Rain and hose jets reach the joint where a lamp's cover slides over its wall plate. Seal that joint all round. Distances are from the wall.

The plate is a rigid box, 84.7 × 46.7 mm, with nearly square corners of 0.7 mm radius. A groove runs round it from 35.5 to 39.5. The bead on its wall side stands 2.1 mm high, the one in front 1.3 mm.

The cover comes from the front and moves toward the wall. Once home, its inner face is 2.3 mm from the box all round at the groove, give or take moulding scatter. Water arrives from the wall side.

The installer pushes the cover on by hand, on a ladder, perhaps more than once, so the seal must stay in its groove and not need force. It has to work from −20 to +40 °C for years. 100,000 a year.

A solid cord squeezed all round would make the cover hard to push on, so I use a flat band with a thin free lip.

The band is 3.8 mm wide in the 4 mm groove and about 1 mm thick. It is made 2 mm smaller than the box each way, to lie stretched by about 3%. From 20 to 40 °C silicone outgrows the plastic box by about 0.3 mm on the long side (0.0002 per degree × 20 × 84.7), and moulding scatter comes on top, so a ring only 0.2 mm smaller could go slack and bow out of its groove. This one has about 1.7 mm left for scatter.

The lip starts at the front of the band and leans out and back toward the wall. With the band stretched on the box, its tip stands almost 2.9 mm out where the cover leaves 2.3 mm, so it is folded by just over half a millimetre. That takes little force and allows for scatter. The cover slides the way the lip already leans, and water from the wall side gets behind the lip and presses it against the cover.

Silicone stays soft in frost. It is compression moulded, with the parting line behind the lip's tip, so flash can't spoil the sealing edge.

The model, in CadQuery:

```python
"""Gasket. It lies stretched in the plate's groove; the cover (BASE in the names below) folds its lip back by half a millimetre."""

from math import radians, tan
import cadquery as cq

DRAFT = 1.5
BASE_WALL = 2.4
BASE_CORNER = 3
BASE_W = 96
BASE_H = 58
SEAL_Z = 35.5
SEAL_W = 4
SEAL_ROOM = 2.3
TIP_OUT = 2.8
TIP_Z = 0.8
STRETCH = 2  # the ring is moulded this much smaller than the box each way
BOX_W, BOX_H = (size - 2 * (BASE_WALL + SEAL_ROOM + SEAL_Z * tan(radians(DRAFT))) for size in (BASE_W, BASE_H))


def box_outline(out, height):
    """The outline of the wall plate's box, made larger all round."""
    x, y = BOX_W / 2 + out, BOX_H / 2 + out
    r = max(BASE_CORNER - SEAL_ROOM + out, 0.7)
    return (
        cq.Workplane("XY", origin=(0, 0, height))
        .moveTo(x, 0)
        .lineTo(x, y - r)
        .tangentArcPoint((-r, r))
        .lineTo(-x + r, y)
        .tangentArcPoint((-r, -r))
        .lineTo(-x, -y + r)
        .tangentArcPoint((r, -r))
        .lineTo(x - r, -y)
        .tangentArcPoint((r, r))
        .close()
    )


front = SEAL_W - 0.1
inset = STRETCH / 2 - 0.1  # the band's inner face lies another 0.1 further in
result = (
    cq.Workplane("XZ", origin=(BOX_W / 2 - inset, 0, SEAL_Z))
    .polyline([(-0.1, 0.1), (1, 0.1), (1, 2.2), (TIP_OUT - 0.7, TIP_Z), (TIP_OUT, TIP_Z), (TIP_OUT, TIP_Z + 0.5), (1.1, front), (-0.1, front)])
    .close()
    .sweep(box_outline(-inset, SEAL_Z), transition="transformed")
)
```
